- The outlet of a filament printer: melts the last of the plastic and lays it down as a thin strand.
- Datum: the part's rear face, which seals against the flat end of a steel tube.
- It screws into a heater block with an M6 thread; the block's underside is 5 mm below the datum.
- The path above has a 2 mm bore. The outlet is 0.4 mm.
- Melt at 190 to 210 °C, at up to 26 MPa if the feed motor stalls.
- The tip must be the lowest point of the head, and may hit a print with 55 N sideways.
- Users change it with a small spanner, hot, at about 1 N m. Tightening must load the seal, and nothing else.
- 20,000 a year, plus spares.

Brass C360 conducts heat well to the tip and is easy to drill at 0.4 mm. Turning from 8 mm hexagon bar gives the spanner flats without milling.

The part is 13 mm long, which puts the tip 8 mm below the block. The hexagon starts 5.5 mm from the rear face, 0.5 mm short of the block, so all the tightening force goes to the seal. A neck of 4.6 mm diameter, 1.1 mm long, lets the threading tool run out. At this neck, 55 N on the tip causes only about 51 MPa.

Inside, the 2 mm bore ends in the drill's own 118° point, and a land 1 mm long forms the outlet. A longer land would add back pressure.

Outside, an 80° cone narrows to a 1 mm flat, which smooths the strand and keeps the rest of the hot metal off the print.

The model, in CadQuery:

```python
"""Nozzle, tip down. The origin is at the tip; the datum, the rear face, is at z = NOZZLE_L."""

from math import radians, tan, cos
import cadquery as cq

M6 = 6
NOZZLE_L, NOZZLE_HEAD, NOZZLE_AF, NOZZLE_TIP, NOZZLE_ANGLE = 13, 7.5, 8, 1, 80
NECK_D, NECK_L = 4.6, 1.1  # thread relief
BORE_D, OUTLET_D, OUTLET_L, DRILL_POINT = 2, 0.4, 1, 118
FUNNEL_Z = OUTLET_L + (BORE_D - OUTLET_D) / 2 / tan(radians(DRILL_POINT / 2))
THREAD_CHAMFER = 0.6

cone_r = NOZZLE_TIP / 2 + NOZZLE_HEAD * tan(radians(NOZZLE_ANGLE / 2))
cone = (
    cq.Workplane("XZ")
    .polyline([(0, 0), (NOZZLE_TIP / 2, 0), (cone_r, NOZZLE_HEAD), (0, NOZZLE_HEAD)])
    .close()
    .revolve(360, (0, 0), (0, 1))
)
bore = (
    cq.Workplane("XZ")
    .polyline([(0, 0), (OUTLET_D / 2, 0), (OUTLET_D / 2, OUTLET_L), (BORE_D / 2, FUNNEL_Z),
               (BORE_D / 2, NOZZLE_L), (0, NOZZLE_L)])
    .close()
    .revolve(360, (0, 0), (0, 1))
)
nozzle = (
    cq.Workplane("XY")
    .polygon(6, NOZZLE_AF / cos(radians(30)))
    .extrude(NOZZLE_HEAD)
    .intersect(cone)
    .faces(">Z").workplane()
    .circle(NECK_D / 2)
    .extrude(NECK_L)
    .faces(">Z").workplane()
    .circle(M6 / 2)
    .extrude(NOZZLE_L - NOZZLE_HEAD - NECK_L)
    .faces(">Z").edges()
    .chamfer(THREAD_CHAMFER)
    .cut(bore)
)

result = nozzle
```
